- Braces the foot of an operator's console: a 60 mm square slotted aluminium post on a steel base plate. One stands at the front of the post and one at the back.
- Datum: the line where the post's face meets the plate, at right angles.
- Post: two slots in that face, 15 mm either side of the middle, for M6 slot nuts.
- Plate: two M6 threads, 28 mm out from the post's face, also 15 mm either side of the middle.
- Load: a 60 N push on the console 670 mm above the plate, to the front or back. Assume that the post's own end screws hold nothing.
- It stands on a workshop floor where shoes and brooms knock it.
- 120 a year.

The push makes 60 N x 0.67 m = 40 N m at the foot. Over the post's 60 mm depth that pulls one side up with 670 N. A bent angle takes it from the slots to the plate without welding on aluminium.

It is S235, 6 mm thick, with two 45 mm legs, laser cut and bent to an inside radius of 6 mm. At 60 mm it is as wide as the post. Taking the full 28 mm as lever, the bend sees at most 670 x 28 / 360 mm³ = 52 MPa.

Both legs have two 6.6 mm holes, 30 mm apart and 28 mm from the corner. The bend ends 12 mm from the corner, so the screw heads sit on flat metal, and 17 mm remain to the edge. With equal legs it can't be fitted the wrong way round. It is zinc plated, because knocks would chip paint.

The model, in CadQuery:

```python
"""Foot angle."""

import cadquery as cq


def row(pitch, count, middle=0):
    return [middle + pitch * (k - (count - 1) / 2) for k in range(count)]


PROFILE = 60
SLOTS = row(30, 2)
ANGLE, ANGLE_T, ANGLE_R, ANGLE_HOLE = 45, 6, 6, 28
BEND = ANGLE_R + ANGLE_T  # outer radius of the bend

# Bent sheet whose section lies in XZ.
piece = (
    cq.Workplane("XZ")
    .moveTo(-ANGLE, 0)
    .lineTo(-BEND, 0)
    .tangentArcPoint((0, BEND), relative=False)
    .lineTo(0, ANGLE)
    .lineTo(-ANGLE_T, ANGLE)
    .lineTo(-ANGLE_T, BEND)
    .tangentArcPoint((-BEND, ANGLE_T), relative=False)
    .lineTo(-ANGLE, ANGLE_T)
    .close()
    .extrude(PROFILE / 2, both=True)
)

foot_holes = (
    cq.Workplane("XY")
    .pushPoints([(-ANGLE_HOLE, y) for y in SLOTS])
    .circle(6.6 / 2)
    .extrude(ANGLE_T)
)
wall_holes = (
    cq.Workplane("YZ")
    .pushPoints([(y, ANGLE_HOLE) for y in SLOTS])
    .circle(6.6 / 2)
    .extrude(-ANGLE_T)
)

result = piece.cut(foot_holes).cut(wall_holes)
```
